Fix a pinion to the shaft of a small servo motor, where it gives up to 11.3 mN m at stall and turns at about 16,000 rpm when free. The shaft's end rises 1.6 mm from its shoulder, z = 0, and is knurled, 1.23 mm over the crests and 1.15 mm in the valleys; round it lies a chamber 4.2 mm across with its ceiling at z 1.85. The mate is a steel wheel of 50 teeth, module 0.3, 20°, shift −0.45, which stands 8.85 mm away between z 0.35 and 1.15, turns 5.56 times slower, and is lowered into mesh from above once the pinion is in place. We need 30,000 a year.

The ratio leaves nine teeth, which would be badly undercut at standard proportions. A shift of 0.4 thickens their roots and brings the tips to 3.54 mm, 0.3 mm clear of the chamber.

The tooth force is small, 11.3 mN m / 1.35 mm = 8.4 N. Brass C360 carries it, is quickly turned and hobbed, and is soft enough for the knurl to bite. The bore is reamed to 1.2 mm: the crests at 1.23 mm dig in and the valleys at 1.15 mm stay free, so the press is light. About 0.5 mm of brass remains between bore and tooth roots. A 0.1 mm lead-in starts the bore on the shaft.

The pinion is 1.6 mm high, as long as the shaft's end. Its upper tooth ends have a 0.3 mm chamfer, so the wheel finds its way into mesh. The chamfer starts at 1.3 mm, above the wheel, and costs no working width.

CAD program (CadQuery, mm):

```python
"""Motor pinion."""

from math import acos, cos, degrees, pi, radians, sin, tan
import cadquery as cq

FINE_EDGE = 0.1
LEAD_IN = 0.3
MODULE = 0.3
COUNT = 9
SHIFT = 0.4
ANGLE = 20
BACKLASH = 0.02
MOTOR_PINION_H = 1.6
MOTOR_PINION_BORE = 1.2
TIP_D = MODULE * (COUNT + 2 + 2 * SHIFT)


def polar(r, angle):
    return r * cos(angle), r * sin(angle)


def half_tooth(r):
    """Half the angle that a tooth fills at radius r."""
    a = radians(ANGLE)
    pitch_r = MODULE * COUNT / 2
    b = acos(min(1, pitch_r * cos(a) / r))
    thickness = MODULE * (pi / 2 + 2 * SHIFT * tan(a)) - BACKLASH
    return thickness / (2 * pitch_r) + (tan(a) - a) - (tan(b) - b)


# One gap of an involute gear, centred on +X
tip, step = TIP_D / 2, pi / COUNT
radii = [tip + MODULE * k for k in (-2, -1.5, -1, -0.5, 0.05)]
flank = [polar(r, step - half_tooth(r)) for r in radii]
other = [(x, -y) for x, y in flank]
gap = (
    cq.Workplane("XY")
    .moveTo(*flank[0])
    .spline(flank[1:], includeCurrent=True)
    .lineTo(tip + MODULE, 0)
    .lineTo(*other[-1])
    .spline(other[-2::-1], includeCurrent=True)
    .threePointArc((tip - 2.25 * MODULE, 0), flank[0])
    .close()
    .extrude(MOTOR_PINION_H)
)

result = (
    cq.Workplane("XY")
    .circle(TIP_D / 2)
    .circle(MOTOR_PINION_BORE / 2)
    .extrude(MOTOR_PINION_H)
    .faces(">Z")
    .edges(cq.selectors.RadiusNthSelector(-1))
    .chamfer(LEAD_IN)
    .faces("<Z")
    .edges(cq.selectors.RadiusNthSelector(0))
    .chamfer(FINE_EDGE)
)

# The gear has a tooth on +X
for i in range(COUNT):
    result = result.cut(gap.rotate((0, 0, 0), (0, 0, 1), degrees((2 * i + 1) * step)))
```
